Each of a crawler's six small wheels has a rubber tyre bonded on an aluminium hub. A disc on the outside is to keep the tyre from creeping off: 1,800 a year.

Measure from the hub's outer face. It has five M3 threads on a 48 mm circle. The tyre's rim surrounds it from 60 to 78 mm diameter and stands 0.6 mm proud. The axle, 13.6 mm across its corners, comes through the middle and ends 12 mm out.

A cap is then drawn on by a screw in the axle. Its rim, 14.5 mm inside and 24 outside, presses on your disc with about 3 kN, and it is hollow to 8.5 mm depth. Sometimes a spacer of 30 mm diameter sits there instead. Expect grit and sewage.

The disc does two jobs: it squeezes the tyre's rim, and it passes the cap's clamping force to the hub.

The second sets the thickness. The axle ends 12 mm out and the cap is 8.5 mm deep, so under 3.5 mm the cap would land on the axle and leave the wheel loose. I take 4 mm. The clamp presses with 3,000 / 287 mm² = 10 MPa, which 6061 bears easily.

At 76 mm diameter it covers nearly all of the tyre's rim and pushes it in by 0.6 mm. Toward the edge it slopes down to 1 mm, so that it doesn't catch on joints. The bore is 14.5 mm, clear of the axle's corners.

It is turned from bar, and five stepped holes are milled. The screw heads sink 2 mm and stand 1 mm proud, outside the spacer's reach. Tumbling and anodising finish it.

The part in CadQuery (millimetres):

```python
"""Hub disc."""

import math
import cadquery as cq

CLEARANCE = {2: 2.4, 2.5: 2.9, 3: 3.4, 4: 4.5, 5: 5.5, 6: 6.6, 8: 9}


def ring_of(radius, count, first=0):
    """Points evenly spaced on a circle."""
    return [(radius * math.cos(a), radius * math.sin(a)) for a in (math.radians(first + 360 * k / count) for k in range(count))]


DISC_R = 38
DISC_T = 4
DISC_SCREWS = ring_of(24, 5)

disc = (
    cq.Workplane("XZ")
    .polyline([(7.25, 0), (DISC_R, 0), (DISC_R, 1), (DISC_R - 8, DISC_T), (7.25, DISC_T)])
    .close()
    .revolve(360, (0, 0, 0), (0, 1, 0))
    .faces(">Z")
    .workplane(origin=(0, 0, DISC_T))
    .pushPoints(DISC_SCREWS)
    .cboreHole(CLEARANCE[3], 6, 2)
)

result = disc
```
